Design the lower half of a folding propeller's hub. It sits on the motor and two blades swing on it.

Use the motor's flat top as z 0 and the shaft as centre. The top is 44 mm across, with a 10 mm spigot 3 mm high and M4 threads at (±14, ±9). The blades pivot 35 mm either side of centre. Each has an eye 7.5 mm thick with a 10.25 mm bore, a 1 mm plastic washer on both faces, and a wave washer underneath that works at 0.5 mm. A separate plate covers them. It takes M5 countersunk screws at the pivots, and M4 screws go through everything into the motor.

Tightening the screws must not change how freely the blades swing. Each blade pulls outward with about 2.3 kN at full speed. The rotor lifts up to 147 N and takes 5.5 N m. Make 400 a year, for use in chemical mist.

Washers, eye and spring add up to 10 mm, so every post on this hub rises exactly 10 mm above the plate. The upper plate then tightens on metal and the wave washer alone sets the blade's drag.

The blades turn on two 10 mm posts, tapped M5 for 8 mm. The pull acts 5.25 mm above the plate. If the upper plate gave no help, a post's foot would see 2,300 x 5.25 / 95 = 127 MPa. 7075-T6 has ample margin for that, and the upper plate does help.

Four 8 mm posts with 4.5 mm holes surround the motor screws. The plate is 4.5 mm thick, 44 mm wide over the motor and tapers to 28 mm round ends at the pivots, 98 mm long in all. A 10 mm bore fits the motor's spigot.

Everything is milled from plate. Bore and posts are cut in one setting, because any offset between them would unbalance the rotor. It is anodised.

The model, in OpenSCAD:

```openscad
// Lower hub. The blades swing on its two outer posts. The screws pull up solid on these, and a wave washer sets each blade's drag.

$fn = 96;
eps = 0.01;

CLEAR_4 = 4.5;
PITCH_5 = 0.8;
HUB_LOWER_T = 4.5;
HUB_GAP = 10;
HUB_END_D = 28;
HUB_MIDDLE_D = 44;
HUB_POST_D = 8;
HUB_PILOT_D = 10;
HUB_SCREWS = [for (x = [-14, 14], y = [-9, 9]) [x, y]];
BLADE_PIVOT = 35;
BLADE_POST_D = 10;
BLADE_POST_TAP = 8;
BLADE_POSTS = [[-BLADE_PIVOT, 0], [BLADE_PIVOT, 0]];

top = HUB_LOWER_T + HUB_GAP;

module at(points) {
    for (p = points) translate(p) children();
}

// A hole down from the top.
module hole(d, depth) {
    translate([0, 0, top - depth]) cylinder(d = d, h = depth + eps);
}

module hub_plate(thickness) {
    linear_extrude(thickness) hull() {
        circle(d = HUB_MIDDLE_D);
        at(BLADE_POSTS) circle(d = HUB_END_D);
    }
}

difference() {
    union() {
        hub_plate(HUB_LOWER_T);
        at(HUB_SCREWS) cylinder(d = HUB_POST_D, h = top);
        at(BLADE_POSTS) cylinder(d = BLADE_POST_D, h = top);
    }
    at(HUB_SCREWS) hole(CLEAR_4, top + eps);
    translate([0, 0, -eps]) cylinder(d = HUB_PILOT_D, h = HUB_LOWER_T + 2 * eps);
    at(BLADE_POSTS) {
        hole(5, BLADE_POST_TAP);
        hole(5 - PITCH_5, BLADE_POST_TAP + 2);
    }
}
```
